Each diagonal arm of our hexacopter, with the pod for its motor, is built from two halves. This is the right one: four per aircraft, 400 a year.

Datum: the arm joint's centre, x outward. From x = 4 to 35 the arm sits in a metal cup, a rounded hexagon 39 wide and 54 high. It is bonded and riveted there, 3 mm rivets, at x = 13.5 and 28 on the flank and x = 22 on top. The motor's axis passes x = 469, z = 32 and leans 4° inward. Measured along it from that point, a round seat plate, 101.6 x 3, has its underside at 25 and a notch in its rim toward either flank, 5.3 wide and 2.6 deep; the motor's 98 mm bell turns from 41 up; an 88 mm lid closes the pod at -30. A controller, 60 x 34 x 15, stands on the lid.

Thrust is 81 N and torque 3.3 N·m. Two straight carbon strips, 6 x 1.5, are bonded in each half and carry the bending. Three leads run inside. Rain gets in past the motor.

The thrust puts 81 x 434 = 35 N·m on the arm where it leaves the cup. The carbon strips take most of that, so this half may be a thin skin that holds them far apart. I mould it in PA6-GF30, 1.2 mm thick and 1.8 at the ridges, with two sloping inner faces for the strips.

The split is upright, along the arm. The half then leaves the mould sideways, and the flank's rivet holes lie along the pull. Arm and pod come as one piece, joined by a 1.5 mm radius where the neck meets the pod.

Ribs in the pod form a groove that grips the seat plate's rim, and a lug in it stops the plate from turning. Lips 1.5 deep and 0.8 thick along both ridges enter the other half and line the two up for bonding. A 1.4 mm end wall keeps the root's shape in the cup, with an opening for the leads. Water leaves through a 2.5 mm drain on the lower ridge near the root, the arm's lowest point.

The part in build123d (millimetres):

```python
"""Short arm right. Its origin is the brief's point x = 469, z = 32, with z along the motor's leaning axis; the sections' x counts from the aircraft's centre, 378 inward of the joint."""

import functools
import math
from build123d import *

WHEELBASE = 1690
LEAN = 4  # the rotors lean inward
POD_RISE = 32  # from the plane of the roots to the pods' crease
SIDE_JOINT, DIAGONAL_JOINT = 265, 378  # from the centre to the face where an arm plugs in
GLUE = 0.1  # bond line
RIVET_HOLE = 3.1
STUB_W = 42
STUB_H = 58
SIDE_FLAT = 0.31  # of the height: where the upright sides of arms and stubs end
COLLAR_L, COLLAR_FACE, COLLAR_RIVET_X = 35, 4, 22  # a cup in one piece with the spigot; the arm is bonded and riveted into it
LATCH_RIVETS = (13.5, 28)
ARM_ROOT, ARM_TIP = (39, -27, 27), (800, 24, 8, 42)
SHORT_ARM = [(DIAGONAL_JOINT + COLLAR_L, *ARM_ROOT), (505, 37, -24, 28), (603, 33, -15, 31), (702, 28, -4, 37), ARM_TIP]
LONG_ARM = [(SIDE_JOINT + COLLAR_L, *ARM_ROOT), (420, 38, -26, 27), (547, 34, -19, 30), (673, 29, -7, 35), ARM_TIP]
NECK = [(770, 23, 7, 39), (803, 40, 2, 47)]
ARM_WALL, ARM_RIDGE_WALL = 1.2, 1.8
END_WALL, END_WALL_DRAFT, END_WALL_HOLE = 1.4, 1, 25  # it keeps the arm's shape in the collar
END_GAP = 0.8  # a bond line on the collar's floor, which takes the gate's scar of 0.5 at most
NECK_R, CORNER_R, RIB_ROOT_R = 1.5, 0.7, 0.5  # where the neck meets the pod; within, between walls and at the seat's ribs
SEAM_LIP, SEAM_LIP_T = 1.5, 0.8  # along both ridges a lip of the right half lies in a rebate of the left
ARM_DRAIN = 2.5  # rain that passes the motor leaves at the arm's lowest point
POD_R, POD_TOP_R, POD_FOOT_R, POD_TOP, POD_FOOT, POD_MOUTH_R, POD_WALL = 58, 50, 48, 40, -30, 42, 1.3
ROOM_PAST = 6  # the room in an arm runs so far past its three openings
SEAT_Z = 25
SEAT_T = 3
SEAT_GRIP_R = 47
SEAT_LUG_W = 5
SEAT_LUG_R = 48.5
MOTOR_Z = SEAT_Z + SEAT_T
POD_X = WHEELBASE / 2 + MOTOR_Z * math.sin(math.radians(LEAN))
POD_AT = Location((POD_X, 0, POD_RISE), (0, -LEAN, 0))  # in an arm's frame
HIGH = (Align.CENTER, Align.CENTER, Align.MAX)
SIDES = (-1, 1)


def tan(degrees):
    return math.tan(math.radians(degrees))


def facing(point, normal, x_dir=None):
    return Plane(point, x_dir=x_dir, z_dir=normal).location


def on_flank(side, x):
    """A frame on the cup's flank, for the rivets, counted from the joint's centre: z out of the arm's side, x outward along the arm."""
    return facing((x, side * STUB_W / 2, 0), (0, side, 0), (1, 0, 0))


def creases(part):
    """The edges at which two faces meet at an angle."""
    normals = {}
    for face in part.faces():
        for edge in face.edges():
            normals.setdefault(edge, []).append(face.normal_at(edge.position_at(0.5)))
    return [edge for edge, pair in normals.items() if pair[0].get_angle(pair[-1]) > 5]


def drills(holes, deep, above=0.0):
    return [Solid.make_cylinder(d / 2, deep + above, Plane(at).offset(-deep)) for at, d in holes]


def hexagon(x, y0, y1, z0, z1):
    """The section of arms and stubs across x: upright sides, a ridge above and below, round corners."""
    half, mid, small = (z1 - z0) / 2, (z0 + z1) / 2, min(y1 - y0, z1 - z0)
    side, ridge_r, corner_r = SIDE_FLAT * 2 * half, small / 3, small / 4.5
    apex = half
    for _ in range(4):  # the rounded ridge stands at the full height
        apex = half + ridge_r * (math.hypot(1, 2 * (apex - side) / (y1 - y0)) - 1)
    points = [(0, mid - apex), (y1, mid - side), (y1, mid + side), (0, mid + apex), (y0, mid + side), (y0, mid - side)]
    with BuildLine(Plane.YZ.offset(x)) as outline:
        FilletPolyline(*points, radius=[ridge_r, corner_r, corner_r] * 2, close=True)
    return Face(outline.wire())


def section(x, wide, z0, z1, inset=0.0):
    return hexagon(x, inset - wide / 2, wide / 2 - inset, z0 + inset, z1 - inset)


def pod_profile(inside):
    """Half the pod's section about the motor's axis: its outer face, or the room within."""
    def wall_at(z):
        return POD_R - POD_WALL - (POD_R - POD_TOP_R) * z / POD_TOP

    if not inside:
        return [(0, POD_FOOT), (POD_MOUTH_R + 2, POD_FOOT), (POD_FOOT_R, POD_FOOT + 0.8), (POD_R, 0), (POD_TOP_R, POD_TOP - 0.3), (POD_TOP_R - POD_WALL, POD_TOP), (0, POD_TOP)]
    low, high, rib = SEAT_Z - GLUE / 2, MOTOR_Z + GLUE / 2, 1.8
    groove = [(wall_at(low - rib), low - rib), (SEAT_GRIP_R, low - rib + 0.5), (SEAT_GRIP_R, low - 0.3), (wall_at(low), low), (wall_at(high), high), (SEAT_GRIP_R, high + 0.3), (SEAT_GRIP_R, high + rib - 0.3), (wall_at(high + rib), high + rib)]
    mouth = [(0, POD_FOOT - ROOM_PAST), (POD_MOUTH_R, POD_FOOT - ROOM_PAST), (POD_MOUTH_R, POD_FOOT + 1.6), (POD_FOOT_R - 1, POD_FOOT + 2.5)]
    return [*mouth, (wall_at(0), 0), *groove, (wall_at(POD_TOP + ROOM_PAST) - 0.3, POD_TOP + ROOM_PAST), (0, POD_TOP + ROOM_PAST)]


def pod(inside):
    with BuildPart() as cup:
        with BuildSketch(Plane.XZ) as profile:
            Polygon(*pod_profile(inside), align=None)
            if inside:
                fillet([v for v in profile.vertices() if v.X > SEAT_GRIP_R + 1 and 0 < v.Y - 1 < POD_TOP], RIB_ROOT_R)
                fillet([v for v in profile.vertices() if v.X > POD_MOUTH_R + 1 and v.Y < -1], CORNER_R)
            fillet(profile.vertices().sort_by(Axis.X)[-1], 8 - POD_WALL * inside)
        revolve()
    return cup.part


def wedge(x, thick):
    """A wall across the arm, thinner toward the parting plane."""
    grow = STUB_W * tan(END_WALL_DRAFT)
    with BuildPart() as rib:
        with BuildSketch():
            Polygon((x, 0), (x - grow, -STUB_W), (x + thick + grow, -STUB_W), (x + thick, 0), (x + thick + grow, STUB_W), (x - grow, STUB_W), align=None)
        extrude(amount=STUB_H, both=True)
    return rib.part


def hollow(sections, past):
    """The sections of the room; each lies further past its own, and rises with the underside, so that the lower ridge keeps its wall."""
    rises = [0, *((b[2] - a[2]) / (b[0] - a[0]) for a, b in zip(sections, sections[1:]))]
    return [hexagon(x + past * k, ARM_WALL - wide / 2, wide / 2 - ARM_WALL, z0 + ARM_RIDGE_WALL + past * k * max(rise, 0), z1 - ARM_RIDGE_WALL) for k, ((x, wide, z0, z1), rise) in enumerate(zip(sections, rises))]


COLLAR_RIVETS = [Location((COLLAR_RIVET_X, 0, STUB_H / 2), 90), *(on_flank(side, x) for side in SIDES for x in LATCH_RIVETS)]  # in the joint's frame


@functools.cache
def arm_bodies(long):
    """An arm with its pod as a solid, and the room inside it; both about the motor's axis."""
    rows = LONG_ARM if long else SHORT_ARM
    mouth, tenon, here = rows[0][0], COLLAR_L - COLLAR_FACE, POD_AT.inverse()
    root = mouth - tenon
    with BuildPart() as outer:
        extrude(section(*rows[0]), tenon, dir=(-1, 0, 0))
        loft([section(*row) for row in rows])
        loft([section(*row) for row in NECK])
        add(wedge(root - 2, 2 + END_GAP), mode=Mode.SUBTRACT)
        add(POD_AT * pod(False))
        fillet([edge for edge in creases(outer.part) if edge.geom_type == GeomType.BSPLINE and edge.center().X > POD_X - POD_R - 5], NECK_R)
    with BuildPart() as room:
        extrude(hollow(rows, 0)[0], tenon, dir=(-1, 0, 0))
        loft(hollow(rows, 0.5))
        loft(hollow(NECK, 1))
        add(wedge(root - 1, 1 + END_GAP + END_WALL), mode=Mode.SUBTRACT)
        fillet([edge for edge in room.edges() if edge.center().X < root + 5 and abs(edge.center().Y) > 1], CORNER_R)
        with BuildSketch(Plane.YZ.offset(root - ROOM_PAST)):
            Circle(END_WALL_HOLE / 2)
        extrude(amount=2 * ROOM_PAST)
        with Locations((mouth + 1.5 * ARM_DRAIN, 0)):
            Cylinder(ARM_DRAIN / 2, STUB_H / 2, align=HIGH)
        add(drills([(Pos(mouth - COLLAR_L, 0) * at, RIVET_HOLE) for at in COLLAR_RIVETS], STUB_W / 4))
        add(POD_AT * pod(True))
        with Locations(*[POD_AT * Rot(0, 0, 90 * side) * Pos(SEAT_LUG_R, 0, SEAT_Z + SEAT_T / 2) for side in SIDES]):
            Box(POD_R - SEAT_LUG_R, SEAT_LUG_W, SEAT_T + 1, align=(Align.MIN, Align.CENTER, Align.CENTER), mode=Mode.SUBTRACT)
    return here * outer.part, here * room.part


@functools.cache
def seam(long, rebate):
    """The lips along the beam's upper and lower ridge, or the rebates that take them; about the motor's axis."""
    rows, play = LONG_ARM if long else SHORT_ARM, GLUE * rebate
    with BuildPart() as room:
        loft(hollow(rows, 0.5))
        split(bisect_by=Plane.XZ)
    middle, start, end = room.faces().filter_by(Plane.XZ)[0], rows[0][0] + 3 * ARM_DRAIN - play, NECK[0][0] - 2 + play
    with BuildPart() as strips:
        for up in SIDES:
            band = Pos(0, 0, up * (GLUE + SEAM_LIP_T + play)) * middle - Pos(0, 0, up * (-SEAM_LIP_T if rebate else GLUE)) * middle
            extrude(band, SEAM_LIP + play, dir=(0, 1, 0))
        with Locations((start, 0)):
            Box(end - start, STUB_W, 2 * STUB_H, align=(Align.MIN, Align.CENTER, Align.CENTER), mode=Mode.INTERSECT)
    return POD_AT.inverse() * strips.part


long = False
left = False

outer, room = arm_bodies(long)
with BuildPart() as half:
    add(outer)
    add(room, mode=Mode.SUBTRACT)
    split(bisect_by=Plane.XZ, keep=Keep.BOTTOM if left else Keep.TOP)
    add(seam(long, left), mode=Mode.SUBTRACT if left else Mode.ADD)

result = half.part
```
